- One half of the closed loop that forms a robot's rear bumper. It meets the other half at the robot's centre line, on both rails.
- Datum: the centre line, the outermost tube line, and mid height between the rails; mm.
- Rails: centres 40 above and 40 below the datum. The loop must guard 185 to each side.
- Four upright posts, 64 long, join the rails at ±34 and ±102.
- Two stays meet the upper rail at ±100.
- Keep clear of the steered tyre: a ball of 165 radius, centred 228.5 inward, 165 to the side and 116 below the datum. On contact the loop swings inward by 4.65° about a line 108.5 inward and 129 above the datum.
- Load: 700 N at the middle of a rail.
- Outdoors, often knocked.
- 400 a year.

A closed loop can't come off a bender in one piece, so it needs joints. Two equal halves put them on the centre line, and the second half is the first turned over. One bending programme then makes all 400.

Each half is 304 tube, 16 × 2 mm, with four bends on a 24 mm radius. The rail runs straight to a corner at 124 mm, turns in by 45° to (61 inward, 185 aside), and drops to the lower rail. That slanted corner guards the side and still clears the tyre: the nearest tube surface lies about 19 mm outside the ball at rest, and about 5 at full swing. The bends leave 32 mm of straight tube between the rails.

If the upper rail had to carry 700 N alone between the stays, 200 mm apart, the joint would see 700 × 200 / 4 = 35 N m, or 127 MPa. The posts bring in the other rail, which lowers that. Stainless tube needs no paint.

The model, in OpenSCAD:

```openscad
// Rear bow. x runs outward from the robot's middle, so the brief's outermost tube line lies at x = 441; y and z start at the brief's datum.

$fn = 96;
eps = 0.01;

tube_d = 16;
tube_bend = 24;
tube_wall = 2;

x = 441;
knee = 124;
end = [380, 185];
low = 226;
high = 306;

half = (high - low) / 2;
turn = atan2(x - end[0], end[1] - knee);
slant = norm(end - [x, knee]);
setback = tube_bend * tan(turn / 2);

module bend(r, angle) {
    rotate_extrude(angle = angle)
        translate([tube_bend, 0])
            circle(r);
}

// Half of a bumper's loop: out along the upper rail and down to the middle.
module half_bow(r, extra = 0) {
    translate([x, -extra, half])
        rotate([-90, 0, 0])
            cylinder(r = r, h = knee - setback + extra + eps);

    translate([x - tube_bend, knee - setback, half])
        bend(r, turn);

    // y runs along the slanted part of the rail
    translate([x, knee, half])
        rotate([0, 0, turn]) {
            translate([0, setback - eps, 0])
                rotate([-90, 0, 0])
                    cylinder(r = r, h = slant - setback - tube_bend + 2 * eps);

            translate([0, slant - tube_bend, -tube_bend])
                rotate([90, 0, 90])
                    bend(r, 90);

            translate([0, slant, -half - eps])
                cylinder(r = r, h = half - tube_bend + 2 * eps);
        }
}

// The whole loop: the lower rail mirrors the upper one.
module bow(r, extra = 0) {
    half_bow(r, extra);
    mirror([0, 0, 1])
        half_bow(r, extra);
}

difference() {
    bow(tube_d / 2);
    bow(tube_d / 2 - tube_wall, extra = 1);
}
```
